A sensor rack stands on the plastic roof of a cart, and one of these goes between roof and rack at each of four screws. Above it lies a flat aluminium rail 30 mm wide; below it the 3 mm roof has a 16 mm hole, through which an M6 screw reaches the steel frame, a 30 mm square tube that crosses right under the roof with 22 mm of flat on top, and the roof creeps up to 4 mm each way along the rail as it warms and cools. The rail should stand at least 8 mm off the roof so that rain runs away beneath it. On bumps each support carries about 150 N, out in sun and frost, and 240 are needed a year.

The roof has to slide under this piece and its hole must stay covered, so the piece is a flat pad with a generous overlap. It is 70 mm long in the direction of the creep and 36 mm across. From the edge of the 22 mm hole that I ask for in the roof, that leaves 24 mm lengthwise, or 20 after the roof has moved, and 7 mm sideways.

A steel sleeve round the screw holds the rail 11 mm off the roof, clear for the rain, and this piece's thickness of 10 mm fills that height but for 1 mm. The 36 mm width reaches 3 mm past the 30 mm rail on each side.

I rout it from black ABS sheet; a laser would melt the edges at this thickness and give off hydrogen cyanide. A plastic face does not scratch the roof as it slides, and a flat piece needs no mould. The rack's load passes through the sleeve, not through the ABS. The corners have 10 mm radii, and the 12.5 mm hole lets the 12 mm sleeve through with 0.25 mm of play all round.

Without the sleeve the roof cannot slide freely, because the screw clamps it between this piece and the tube. At 6 N m an M6 screw pulls with about 5 kN, and at a friction of 0.3 that holds each face of the roof with 1.5 kN. The sleeve is of zinc-plated steel, 12 mm across, with a 6.4 mm bore and 14 mm long, and reaches from tube to rail. It is a piece of its own that the model below does not show, and one must be ordered with each of these, 240 a year. It takes the clamping and the rack's 150 N, which give about 64 MPa on its ring of 80 mm², little for steel and safe for the aluminium rail. It leaves the roof 1 mm of play, of which a thick sheet can use up 0.5 mm. In a 16 mm hole the sleeve leaves the roof only 2 mm each way for its creep of 4, so I ask the roof's designer for a 22 mm hole, which gives 5 mm. This piece lies loose round the sleeve; if it turns crosswise, it still covers the hole by almost 3 mm after the roof has moved.

CAD program (CadQuery, mm):

```python
"""Rack foot."""

import cadquery as cq

RACK_FOOT = 10

foot = (
    cq.Workplane("XY")
    .rect(36, 70)
    .extrude(RACK_FOOT)
    .edges("|Z")
    .fillet(10)
    .faces(">Z")
    .workplane()
    .hole(12.5)  # for the 12 mm steel sleeve that carries the rail past the roof
)

result = foot
```
